The robot's grey end covers each have a round opening, 86 mm across, under a safety scanner. I want its edge framed neatly and in black. Two openings per robot make 2,400 a year.

The opening lies in a shelf that falls outward by 1 degree. The scanner's black hood is 80 mm across and on the same axis; its lower end is 2.1 mm above the shelf, measured at the opening's centre. In service the cover is drawn off outward and level, so that the frame passes under the hood. From the centre, the shelf reaches 75 mm to its nearest outer edge. The frame carries no load, but gets wiped and must not reflect light into the scanner.

Height is the only tight limit. The frame's inner side lies on the higher part of the shelf: 47 mm from the centre, one degree adds 0.8 mm, which leaves about 1.3 mm under the hood. A flat ring 1 mm thick would have only 0.3 to spare, and the glue takes about 0.1 of that. Cover and scanner can easily be 0.5 mm out in height between them, so such a ring might scrape the hood. Mine is therefore 0.5 mm thick, which leaves about 0.7 with the glue counted, and still 0.2 when they are that far out.

Its bore is 86, flush with the opening, and keeps 3 mm around the hood. With an outside diameter of 94, a band 4 mm wide covers the edge and gives the glue a seat. No screws are needed for a part without load, and their heads would not pass.

I cut it by laser from 6061-T6 sheet, so it needs no tool. Tumbling takes off the burr, and black anodising gives a dark face that wiping won't strip as it might paint.

The model, in FreeCAD:

```python
"""Well rim. The black ring round the opening under a scanner's hood."""

import FreeCAD as App
import Part
from FreeCAD import Vector

HOOD_ROOM = 86
WELL_RIM_D = 94


def disc(d, levels, bore=0):
    base = Vector(0, 0, levels[0])
    height = levels[1] - levels[0]
    shape = Part.makeCylinder(d / 2, height, base)
    if bore:
        shape = shape.cut(Part.makeCylinder(bore / 2, height, base))
    return shape


d = WELL_RIM_D
bore = HOOD_ROOM
levels = (0, 0.5)  # thin, so that it passes under the hood

result = disc(d, levels, bore)
Part.show(result)
```
